The top of a robot's gripper has an opening through which its servo is fitted and replaced; this part closes it. With x up, y across and z forward, the roof lies at x = 19.5 and is 2.5 mm thick. The opening is 28 mm wide, round behind about z = -2 and square in front at z = 33. Inside, the servo fills y = ±13 from z = 2 forward, up to x = 14. No screw may show on top; the housing offers one M2.5 countersunk screw, 20 mm long, entering from the side at y = 28.7, x = 12.5, z = -2. Only knocks and fingers load it, and it comes off with one hand tool. Sixty a year, indoors.

A lip and one hidden screw are enough for a lid that carries nothing. The plate is 4 mm thick and 32 mm wide, so it covers the opening's edge by 2 mm at the sides and back and by 3 mm in front. Below it a lip as deep as the roof, 2.5 mm, fits the opening with 0.15 mm play at each side and stops it from shifting or turning.

A leg reaches down to x = 8.5 behind the servo, with 0.75 mm between them, and holds a brass insert facing the side screw. The screw crosses the housing and passes right through the 4 mm insert, so it can be undone many times.

The sideways hole would need a slide in a mould; printed in PA12 powder it costs nothing extra. The upper edges are rounded by 1.5 mm for hands. A shallow 22 mm recess marks the top.

The model, in CadQuery:

```python
"""Gripper lid."""

import cadquery as cq

PLAY = 0.3  # on the diameter, between a print and what it locates
CLEAR = {2: 2.4, 2.5: 2.9, 3: 3.4, 4: 4.5, 5: 5.5, 6: 6.6, 8: 9}
INSERT = {2: 4, 2.5: 4, 3: 6, 4: 8, 5: 8, 6: 8}  # length of the heat-set insert
RIM_SCREW = 2.5
GRIP_W = 58
GRIP_X = (-5, 19.5)
GRIP_EDGE = 1.5
GRIP_WALL = 2.5
GRIP_LID, GRIP_LID_T, GRIP_LID_Z = 32, 4, (-2, 36)  # z of the centre of its round end, and of its front
LID_SCREW_X, LID_SCREW_Z, LID_LEG_W = 12.5, GRIP_LID_Z[0], 6.5
SERVO_FACE = 33


def d_shape(width, front, centre, x0, x1):
    """Round at the back and square in front; in (y, z), from x0 to x1."""
    return (
        cq.Workplane("YZ", origin=(x0, 0, 0))
        .moveTo(-width / 2, centre)
        .threePointArc((0, centre - width / 2), (width / 2, centre))
        .lineTo(width / 2, front)
        .lineTo(-width / 2, front)
        .close()
        .extrude(x1 - x0)
    )


GRIP_HATCH_W = GRIP_LID - 4
LID_LEG_Y = (GRIP_HATCH_W - PLAY) / 2

top, (centre, front) = GRIP_X[1], GRIP_LID_Z
lip = (GRIP_HATCH_W - PLAY, SERVO_FACE - PLAY / 2, centre)

# behind the servo
leg_x, leg_y = LID_SCREW_X - 4, LID_LEG_Y - LID_LEG_W
leg = (
    cq.Workplane("XY", origin=(leg_x, leg_y, LID_SCREW_Z - LID_LEG_W / 2))
    .box(top - leg_x, GRIP_W - leg_y, LID_LEG_W, centered=False)
    .intersect(d_shape(*lip, 0, top))
)

p = (
    d_shape(GRIP_LID, front, centre, top, top + GRIP_LID_T)
    .edges("|X and >Z")
    .fillet(4)
    .faces(">X")
    .edges()
    .fillet(GRIP_EDGE)
    .union(d_shape(*lip, top - GRIP_WALL, top))
    .union(leg)
)

# Hole for a heat-set insert, with room for the screw's tip
leg_face = cq.Workplane("XZ", origin=(LID_SCREW_X, LID_LEG_Y, LID_SCREW_Z))
deep = INSERT[RIM_SCREW]
p = p.cut(leg_face.circle((RIM_SCREW + 1) / 2).extrude(deep))
p = p.cut(leg_face.circle(CLEAR[RIM_SCREW] / 2).extrude(deep + 4))

p = p.cut(
    cq.Workplane("YZ", origin=(top + GRIP_LID_T, 0, centre))
    .circle((GRIP_LID - 10) / 2)
    .extrude(-0.8)
)

result = p
```
